Background: the stator core of an 8 Nm servo motor is a stack of these sheets, 90 mm long.
- Rotor: eight poles, 58.6 across, up to 4,900 rpm, so 327 Hz. Leave at least 0.6 of air gap.
- Twelve coils, one a tooth, 50 turns of 0.8 wire each, with 0.25 slot liners.
- Aluminium housing, bore 100 H7, shrunk on. It must hold 24 Nm at 135 °C.
- Each end insulator has four pegs of 2.1 on a 92.5 circle.
- The stack must be clocked in the housing.
- The rotor's sheet, 54.1 across, has to come from the same strip.
- 1,800,000 a year.

At 1.8 million a year these are stamped in a progressive die. M400-50A is 0.5 thick, so the stack takes 180 sheets; thinner sheet would lose less at 327 Hz but cost more strokes.

The bore is 60, which leaves a 0.7 gap and lets the rotor's sheet drop out of the middle first. Teeth are 8.5 wide. The yoke is at least 4.5, a little over half a tooth, since each tooth's flux splits two ways. Slot mouths are 2.6, wide enough to lay 0.8 wire through.

The rim is 100.22, held to ±0.05. With the H7 bore that gives at least 0.135 of interference, and about 0.13 of it is lost at 135 °C, so the band can't be looser.

Four 2.5 holes take the insulators' pegs, on teeth where the iron is deepest. A notch 3.6 wide in the rim lines up the sheets and clocks the stack.

CAD program (CadQuery, mm):

```python
"""Stator lamination."""

import math
import cadquery as cq

STATOR_BORE = 100
SHEET = 0.5
BORE_D, SLOTS = 60, 12
SHRINK_FIT = 0.22
NOTCH_W, NOTCH_X = 3.6, 47.8
TOOTH_W, SHOE_X, YOKE_X, SLOT_MOUTH, SLOT_CORNER = 8.5, 31.5, 44, 2.6, 0.5
PEG_PCD = 92.5
PEG_ANGLE = 30
PEG_HOLE = 2.5


def polar(r, degrees):
    return r * math.cos(math.radians(degrees)), r * math.sin(math.radians(degrees))


def turned(points, degrees):
    """Corners (x, y) or (x, y, radius), turned about the origin."""
    c, s = polar(1, degrees)
    return [(x * c - y * s, x * s + y * c, *rest) for x, y, *rest in points]


def outline(corners):
    """A sheet-thick body through corners (x, y); a third number rounds that corner."""
    body = cq.Workplane("XY").polyline([c[:2] for c in corners]).close().extrude(SHEET)
    for x, y, *radius in corners:
        if radius:
            corner = cq.selectors.NearestToPointSelector((x, y, SHEET / 2))
            body = body.edges(corner).fillet(radius[0])
    return body


HALF_SLOT = 180 / SLOTS


def slot_corners():
    """One slot about +X, from its mouth along one tooth, past the yoke and back along the next."""
    shoe = turned([(SHOE_X, TOOTH_W / 2, SLOT_CORNER), (YOKE_X, TOOTH_W / 2, SLOT_CORNER)], -HALF_SLOT)
    lip_x = (SHOE_X - SLOT_MOUTH / 2 * math.sin(math.radians(HALF_SLOT))) / math.cos(math.radians(HALF_SLOT))
    side = [(BORE_D / 2 - 1.5, -SLOT_MOUTH / 2), (lip_x, -SLOT_MOUTH / 2, SLOT_CORNER / 2), *shoe]
    return [*side, (YOKE_X / math.cos(math.radians(HALF_SLOT)), 0, SLOT_CORNER), *[(x, -y, *r) for x, y, *r in reversed(side)]]


def notch_corners():
    """The notch in the rim; it lines the sheets up, and clocks the stack on the mandrel while the housing is shrunk on."""
    rim, half = STATOR_BORE / 2 + 0.5, NOTCH_W / 2
    return [(rim, -half), (rim, half), (NOTCH_X, half, 0.3), (NOTCH_X, -half, 0.3)]


lamination = (
    cq.Workplane("XY")
    .circle((STATOR_BORE + SHRINK_FIT) / 2)
    .circle(BORE_D / 2)
    .polarArray(PEG_PCD / 2, PEG_ANGLE, 360, 4)
    .circle(PEG_HOLE / 2)
    .extrude(SHEET)
)

slot = outline(slot_corners())
for i in range(SLOTS):
    lamination = lamination.cut(slot.rotate((0, 0, 0), (0, 0, 1), HALF_SLOT + i * 360 / SLOTS))

lamination = lamination.cut(outline(notch_corners()))

result = lamination
```
